This housing carries the axle of a driven wheel on the side of an outdoor robot. Distances run outward from the outer face of the frame's 3 mm wall, along the wheel's axis. The axle runs in two bearings 25 × 47 × 12 that begin at 5 and 25 mm, with a ring between their outer races, and a lip seal 30 × 47 × 7 ends at 47. Behind the wall a reducer has a spigot of 50 mm that reaches the wall's outer face, and four M6 threads on a 74 mm circle; the wall's hole is 58.4. The axle's flange begins at 55, and the wheel leaves 160 mm of diameter free. The tyre's middle lies at 47.5 and bears 285 N at rest, or about 860 N over a slab edge. We need 300 a year, and they work in rain and dirt.

What matters is that both bearings and the reducer share one axis. I turn the housing from 6061 bar, with a 47 mm bore that runs straight from the outer end to a shoulder at 5 mm. Both seats are then bored in one pass.

The outer bearing takes 860 × 36.5 / 20 = 1.6 kN, which is light for its size. A circlip groove at 37 mm holds the bearings in, and the seal fills the last 7 mm of the same bore.

The body is 58 mm across. That leaves a wall of 5.5 mm, and 4.25 under the groove. Its rear end passes through the frame's hole and is bored to 50 to take the reducer's spigot, so the sheet's hole doesn't set the alignment. The flange, 88 × 10 mm, lets four screws clamp housing, sheet and reducer together, with their heads clear of the body.

CAD program (OpenSCAD, mm):

```openscad
// Drive housing.

$fn = 192;

SHEET = 3;
AXLE_BEARING = [25, 47, 12];  // 6005
AXLE_BEARING_Z = [5, 25];
HOUSING_D = 58;
HOUSING_FLANGE = [88, 10];
HOUSING_L = 47;
DRIVE_PCD = 74;
REDUCER_PILOT = 50;
CLEARANCE = 6.6;  // M6
eps = 0.5;

BEARING_END = AXLE_BEARING_Z[1] + AXLE_BEARING[2];
HOUSING_GROOVE = [49.5, 1.85];

// Corners [diameter, z] or [diameter, z, chamfer]
DRIVE_HOUSING = [  // the groove takes a circlip DIN 472 47 x 1.75
    [REDUCER_PILOT, -SHEET + 0.1, 0.4],
    [HOUSING_D, -SHEET + 0.1, 0.5],
    [HOUSING_D, 0],
    [HOUSING_FLANGE[0], 0, 0.5],
    [HOUSING_FLANGE[0], HOUSING_FLANGE[1], 0.5],
    [HOUSING_D, HOUSING_FLANGE[1]],
    [HOUSING_D, HOUSING_L, 1],
    [AXLE_BEARING[1], HOUSING_L, 0.8],
    [AXLE_BEARING[1], BEARING_END + HOUSING_GROOVE[1]],
    [HOUSING_GROOVE[0], BEARING_END + HOUSING_GROOVE[1]],
    [HOUSING_GROOVE[0], BEARING_END],
    [AXLE_BEARING[1], BEARING_END],
    [AXLE_BEARING[1], AXLE_BEARING_Z[0]],
    [42, AXLE_BEARING_Z[0]],
    [42, 0.5],
    [REDUCER_PILOT, 0.5],
];

// The point `size` away from p on the way to q.
function toward(p, q, size) = p + (q - p) * size / norm(q - p);

// Corners [diameter, z] or [diameter, z, chamfer] as plain points [radius, z].
function chamfered(profile) =
    let (n = len(profile), points = [for (c = profile) [c[0] / 2, c[1]]])
    [
        for (k = [0 : n - 1])
            let (size = len(profile[k]) > 2 ? profile[k][2] : 0)
            each (size > 0
                ? [for (j = [k + n - 1, k + 1]) toward(points[k], points[j % n], size)]
                : [points[k]])
    ];

// Revolves a profile of corners [diameter, z, chamfer] about z.
module turned(profile) {
    rotate_extrude()
        polygon(chamfered(profile));
}

module on_circle(d, count, start = 0) {
    for (k = [0 : count - 1])
        rotate([0, 0, start + 360 * k / count])
            translate([d / 2, 0, 0])
                children();
}

difference() {
    turned(DRIVE_HOUSING);

    // Clearance holes under the heads
    on_circle(DRIVE_PCD, 4, 45)
        translate([0, 0, -eps])
            cylinder(d = CLEARANCE, h = HOUSING_FLANGE[1] + 2 * eps);
}
```
